A vacuum lifting frame for boards has two side members, each carrying three suction cups. Measured from the member's middle, four 60 mm wide cross members meet its inner face at 150 and 770 mm each way. The inner two hang from the lifting mast. Cup holders sit on the outer face at 0 and 750 mm each way, and users must be able to slide them along when a board has cut-outs. With half the vacuum lost, an end cup carries about 130 N. The frame is lifted and moved with every board, so weight matters, and people work near its ends. We need 80 members a year.

Cup holders that slide call for a continuous slot, so the member is a stock 60 x 60 mm slotted extrusion in 6063-T6, sawn to length and anodised. Its 8 mm slots take M8 nuts on all four faces. Cross members bolt on inside and cups outside with no drilling, and both can be moved.

The length is 1,600 mm, so each end is flush with the outer cross member at 770 + 30 mm.

An end cup hangs 600 mm beyond the inner cross member. The section has a second moment of about 42 cm⁴, so this overhang bends 130 x 600³ / (3 x 70,000 x 420,000) = 0.32 mm. With both end cups loaded, the 300 mm between the inner cross members bends too and tilts the overhang, which adds 130 x 600² x 300 / (2 x 70,000 x 420,000) = 0.24 mm. That makes about 0.6 mm at the cup, which a suction cup does not notice.

The only machining is an M8 thread 20 mm deep in the core at each end. It holds a plastic cap over the sawn edges.

CAD program (CadQuery, mm):

```python
"""Long profile."""

import cadquery as cq

PROFILE, SLOT, SLOT_LIP, SLOT_ROOM, PROFILE_WALL, PROFILE_CORE = 60, 8.2, 4.5, (20, 8), 2.5, 6.8  # slot 8 system
PROFILE_TAP = 20
HEAD_L = 1600


def profile_corners():
    """The outline of the slotted profile and its four chambers."""
    edge, lip = PROFILE / 2, PROFILE / 2 - SLOT_LIP
    floor, room = lip - SLOT_ROOM[1], SLOT_ROOM[0] / 2
    half = [(SLOT / 2, edge), (SLOT / 2, lip), (room, lip), (room, floor)]
    side = [(edge, edge - 2), (edge - 2, edge), *half, *((-x, y) for x, y in half[::-1])]
    skin, web = edge - PROFILE_WALL, PROFILE_WALL / 2
    wing = [(room + PROFILE_WALL, skin), (room + PROFILE_WALL, floor - PROFILE_WALL), (web, floor - PROFILE_WALL), (web, 8)]
    chamber = [(skin, skin), *wing, *((y, x) for x, y in wing[::-1])]
    turns = [(1, 0), (0, 1), (-1, 0), (0, -1)]
    return [(x * c - y * s, x * s + y * c) for c, s in turns for x, y in side], [[(x * c - y * s, x * s + y * c) for x, y in chamber] for c, s in turns]


length = HEAD_L
tapped = True

rim, chambers = profile_corners()
section = cq.Workplane("XY").circle(PROFILE_CORE / 2).polyline(rim).close()
for chamber in chambers:
    section = section.polyline(chamber).close()
part = section.extrude(length / 2, both=True)

if tapped:
    part = part.faces(">Z").workplane(origin=(0, 0, 0)).hole(8, PROFILE_TAP)
    part = part.faces("<Z").workplane(origin=(0, 0, 0)).hole(8, PROFILE_TAP)

result = part
```
